- Needed: 300 a year of the hollow link between a robot's forearm-roll joint and the fork that holds its wrist.
- Datum: the rear face, on the roll axis.
- Rear neighbour: ring with a Ø66 × 3 spigot, twelve M3 screws on Ø79 (first 15° from the top, 8 mm of thread), one Ø3 pin at the top of that circle.
- Front neighbour, 202.5 mm ahead: fork face 94 high × 136 wide, Ø50 bore 8 deep, M6 threads at ±35 high and ±55 wide, Ø5 pin hole 38 to the right, seen from behind. Its screws can be reached only from behind.
- Inside: a slack cable coil up to Ø56, from 11 to 183 mm, leaving through the front on the axis.
- A Ø3 gauge pin, parallel to the axis and 50.5 above it, must pass near the rear face.
- Load: 200 N at the tool, 498 mm ahead, plus 21 N m from link weight; 74 N m of torque.
- Coolant splashes.

A hollow link that changes from a round end to a wide rectangular one suits casting. At 300 a year that means A356 in sand, lying down round one core, with the two ends and the four screw seats milled.

The coil sets the bore. At the waist the tube is Ø75 with a 4 mm wall, so Ø67 is free for the Ø56 coil. Bending there is about 98 N m on 15 cm³, or 6.5 MPa, so strength doesn't ask for more wall.

Toward the fork a wedge grows out of the tube to a flange about 89 × 130 mm and 8 mm thick, blended with R12. Four scallops of R7.5 in its corners let the M6 screws go in from behind, outside the sealed room. A Ø50 spigot, 3 mm high, centres the fork, and a Ø40 opening lets the cables out.

At the rear are the Ø66 seat and twelve M3 threads 9 mm deep. A small lug on top carries the gauge pin's hole, which goes right through.

The model, in build123d:

```python
"""Neck. X runs forward along the roll axis, Y up, and Z to the right, seen from behind. The rear face stands at x = 97."""

import math
from collections import namedtuple
from functools import cache
from build123d import *

FORE_LEN = 512.5
DRAFT = math.tan(math.radians(1.1))
LEAD = 0.5  # lead-in chamfer of seats and spigots
SLIP = 0.03
PITCH = {3: 0.5, 4: 0.7, 5: 0.8, 6: 1.0, 8: 1.25, 10: 1.5, 12: 1.75}
CLEAR = {3: 3.4, 4: 4.5, 5: 5.5, 6: 6.6, 8: 9, 10: 11}
RING_X = (88, 97)
FORK_REAR = -213
NECK_END, NECK_FLANGE = FORE_LEN + FORK_REAR, 8
NECK_TUBE = [(110, 46), (119, 43.5), (130, 41), (155, 38.3), (180, 37.5), (235, 38.5), (290, 41)]  # x, radius
NECK_WEDGE = [(140, 9, 28), (NECK_END - NECK_FLANGE, 43.5, 65)]  # x, half height, half width
NECK_BOLT_Y, NECK_BOLT_Z, NOTCH_R, SPOT_FACE = 35, 55, 7.5, 1.5
NECK_LUG, NECK_BLEND = (101, 111, 55), 12
J4_PIN_R = 50.5
FINE_PIN = 3
Bolts = namedtuple("Bolts", "count pcd d start")
Hat = namedtuple("Hat", "size hub neck ring thick cup boss rise shaft bore tail inner outer sleeve grams")  # hollow units
HATS = {"J1": Hat(32, 115, 15, 142, 22, 82, 76, 4, 42, 34, 36, Bolts(12, 100, 5, 15), Bolts(12, 132, 5, 15), Bolts(3, 56, 3, 0), 4100),
        "J4": Hat(20, 68, 8, 86, 18, 51, 56, 3, 28, 21, 26, Bolts(8, 62, 4, 22.5), Bolts(12, 79, 3, 15), Bolts(3, 38, 3, 0), 1150)}
DOWEL = 5
DOWEL_ANGLE, DOWEL_R = {"J1": 90, "J2": 0, "J3": 0, "J4": 0}, {"J3": 13}  # the others stand on the circle of their screws
FINE_DOWEL = 3
FINE_IN = 4
NECK_WALL, NECK_BORE, NECK_PILOT, NECK_WAY, NECK_DOWEL = 4, 66, 50, 40, (0, 38)
UP, DOWN = (Align.CENTER, Align.CENTER, Align.MIN), (Align.CENTER, Align.CENTER, Align.MAX)
CUT = Mode.SUBTRACT


def polar(r, angle, centre=(0, 0)):
    return centre[0] + r * math.cos(math.radians(angle)), centre[1] + r * math.sin(math.radians(angle))


def ring(count, pcd, start=0, centre=(0, 0)):
    return [polar(pcd / 2, start + k * 360 / count, centre) for k in range(count)]


def four(a, b, centre=(0, 0)):
    return [(centre[0] + i * a, centre[1] + j * b) for i, j in ((1, 1), (-1, 1), (-1, -1), (1, -1))]


def along(line, x):
    (x0, y0), (x1, y1) = line
    return y0 + (y1 - y0) * (x - x0) / (x1 - x0)


def on(side, level, spots=((0, 0),)):
    """Places on a face that looks toward side ("+X" to "-Z"); spots give the two other coordinates, in the order x, y, z."""
    k, way = "XYZ".index(side[1]), 1 if side[0] == "+" else -1
    normal, first = [way * (i == k) for i in range(3)], (0, 1, 0) if k == 0 else (1, 0, 0)
    return [Location(Plane((*spot[:k], level, *spot[k:]), x_dir=first, z_dir=normal)) for spot in spots]


def oblong(x0, x1, y0, y1, r):
    return [(x0 + r, y0 + r, r), (x1 - r, y0 + r, r), (x1 - r, y1 - r, r), (x0 + r, y1 - r, r)]


def outline(circles, inset=0.0, z=0.0):
    """The face inside a line that runs anticlockwise round circles (x, y, r); a negative r is a hollow."""
    circles = [(x, y, r - inset) for x, y, r in circles]
    ways = [math.degrees(math.atan2(b[1] - a[1], b[0] - a[0]) + math.asin((a[2] - b[2]) / math.dist(a[:2], b[:2]))) - 90
            for a, b in zip(circles, circles[1:] + circles[:1])]
    edges = []
    for k, (x, y, r) in enumerate(circles):
        turn = (ways[k] - ways[k - 1]) % 360 - (360 if r < 0 else 0)
        arc = [(*polar(r, ways[k - 1] + turn * t, (x, y)), z) for t in (0, 0.5, 1)]
        after = circles[(k + 1) % len(circles)]
        edges += [Edge.make_three_point_arc(*arc), Edge.make_line(arc[2], (*polar(after[2], ways[k], after), z))]
    return Face(Wire(edges))


def stacked(*faces):
    return Solid.make_loft([face.outer_wire() for face in faces], ruled=True)


def drafted(circles, half, inset=0.0):
    """A slab from -half to half that leans in from its parting at z = 0."""
    return stacked(outline(circles, inset, -half), outline(circles, inset - half * DRAFT), outline(circles, inset, half))


def slab(circles, z0, z1, inset=0.0):
    return Solid.extrude(outline(circles, inset, z0), (0, 0, z1 - z0))


def corners(points):
    """Points (r, z), with each (r, z, c) opened into a chamfer of c."""
    out = []
    for k, point in enumerate(points):
        for other in (points[k - 1], points[(k + 1) % len(points)]) if len(point) > 2 else (point,):
            share = point[2] / math.dist(point[:2], other[:2]) if len(point) > 2 else 0
            out.append(tuple(p + (q - p) * share for p, q in zip(point[:2], other[:2])))
    return out


def half_section(points):
    return Face(Wire.make_polygon([(r, 0, z) for r, z in corners(points)]))


def turned(points):
    return Solid.revolve(half_section(points), 360, Axis.Z)


def drill(places, d, depth):
    with Locations(*places):
        Cylinder(d / 2, depth, align=DOWN, mode=CUT)


def counterbore(places, d, height=40):
    with Locations(*places):
        Cylinder(d / 2, height, align=UP, mode=CUT)


def tap(places, d, depth):
    """Blind threads, with the core hole two pitches deeper."""
    core, end = (d - PITCH[d]) / 2, -depth - 2 * PITCH[d]
    with Locations(*places):
        add(turned([(0, 0), (d / 2, 0), (d / 2, -depth), (core, -depth), (core, end), (0, end)]), mode=CUT)


def seat(places, steps):
    """A stepped bore (diameter, depth), each step with its lead-in."""
    profile, top = [(0, 0)], 0
    for d, depth in steps:
        profile += [(d / 2 + LEAD, -top), (d / 2, -top - LEAD), (d / 2, -depth)]
        top = depth
    with Locations(*places):
        add(turned([*profile, (0, -top)]), mode=CUT)


def spigot(places, d, height, play=SLIP):
    with Locations(*places):
        add(turned([(0, 0), ((d - play) / 2, 0), ((d - play) / 2, height, LEAD), (0, height)]))


ALONG_X = Rot(0, 90, 0)


def ridged(y, z, r):
    """An oblong whose sides lean out to the parting at z = 0."""
    a, b, c, d = oblong(-y, y, -z, z, r)
    middle = y - r + (z - r) * DRAFT
    return [a, b, (middle, 0, r), c, d, (-middle, 0, r)]


def neck_notches(r, end):
    """The four scallops in which the fork's screws lie."""
    return [Plane.YZ * slab(oblong(*sorted((y - math.copysign(r, y), 2 * y)), *sorted((z - math.copysign(r, z), 2 * z)), r), 190, end)
            for y, z in four(NECK_BOLT_Y, NECK_BOLT_Z)]


@cache
def neck_skin(stock=0.0):
    root, (x1, high, wide) = RING_X[1] - stock, NECK_WEDGE[1]
    with BuildPart() as skin:
        with BuildSketch():
            with BuildLine():
                Spline(*NECK_TUBE)
                Polyline(NECK_TUBE[-1], (NECK_TUBE[-1][0], 0), (root, 0), (root, NECK_TUBE[0][1]), NECK_TUBE[0])
            make_face()
        revolve(axis=Axis.X)
        ends = [*NECK_WEDGE, (NECK_END + stock, high, wide)]
        add(stacked(*[Plane.YZ.offset(x) * outline(ridged(y, z, 6)) for x, y, z in ends]))
        fillet(skin.edges(Select.NEW), NECK_BLEND)
        add(neck_notches(NOTCH_R, x1 - SPOT_FACE), mode=CUT)
        add(drafted(oblong(NECK_LUG[0], NECK_LUG[1], 40, NECK_LUG[2], 1.5), 6))
    return skin.part


def bolts(circle, centre=(0, 0)):
    return ring(circle.count, circle.pcd, circle.start, centre)


def dowel_spot(joint, circle, centre=(0, 0)):
    return [polar(DOWEL_R.get(joint, circle.pcd / 2), DOWEL_ANGLE[joint], centre)]


def neck_room():
    wall, (x0, y0, z0), (x1, y1, z1) = NECK_WALL, *NECK_WEDGE
    bore = NECK_BORE / 2 - 2
    with BuildPart() as room:
        with Locations(ALONG_X):
            add(turned([(0, RING_X[1] - 4), (bore, RING_X[1] - 4), (bore, NECK_TUBE[0][0] + 2), *[(r - wall, x) for x, r in NECK_TUBE[2:-1]], (NECK_TUBE[-1][1] - wall, x1 - 1),
                        (NECK_WAY / 2, x1 - 1), (NECK_WAY / 2, NECK_END + 8), (0, NECK_END + 8)]))
        ends = [(x, along(((x0, y0), (x1, y1)), x) - wall, along(((x0, z0), (x1, z1)), x) - wall) for x in (x0 + 10, x1 - 0.5)]
        add(stacked(*[Plane.YZ.offset(x) * outline(oblong(-y, y, -z, z, 3)) for x, y, z in ends]))
        add(neck_notches(NOTCH_R + wall, x1), mode=CUT)
    return room.part


@cache
def make_neck():
    with BuildPart() as neck:
        add(neck_skin())
        spigot(on("+X", NECK_END), NECK_PILOT, 3)
        add(neck_room(), mode=CUT)
        seat(on("-X", RING_X[1]), [(NECK_BORE, 5)])
        tap(on("-X", RING_X[1], bolts(HATS["J4"].outer)), HATS["J4"].outer.d, 9)
        drill(on("-X", RING_X[1], dowel_spot("J4", HATS["J4"].outer)), FINE_DOWEL, FINE_IN + 1)
        drill(on("-X", NECK_LUG[0] - 1, [(J4_PIN_R, 0)]), FINE_PIN + 0.1, NECK_LUG[1] - NECK_LUG[0] + 2)
        counterbore(on("-X", NECK_END - NECK_FLANGE, four(NECK_BOLT_Y, NECK_BOLT_Z)), 2 * NOTCH_R - 1, SPOT_FACE + 1)
        drill(on("+X", NECK_END, four(NECK_BOLT_Y, NECK_BOLT_Z)), CLEAR[6], NECK_FLANGE)
        drill(on("+X", NECK_END, [NECK_DOWEL]), DOWEL, NECK_FLANGE + 1)
    return neck.part


result = make_neck()
```
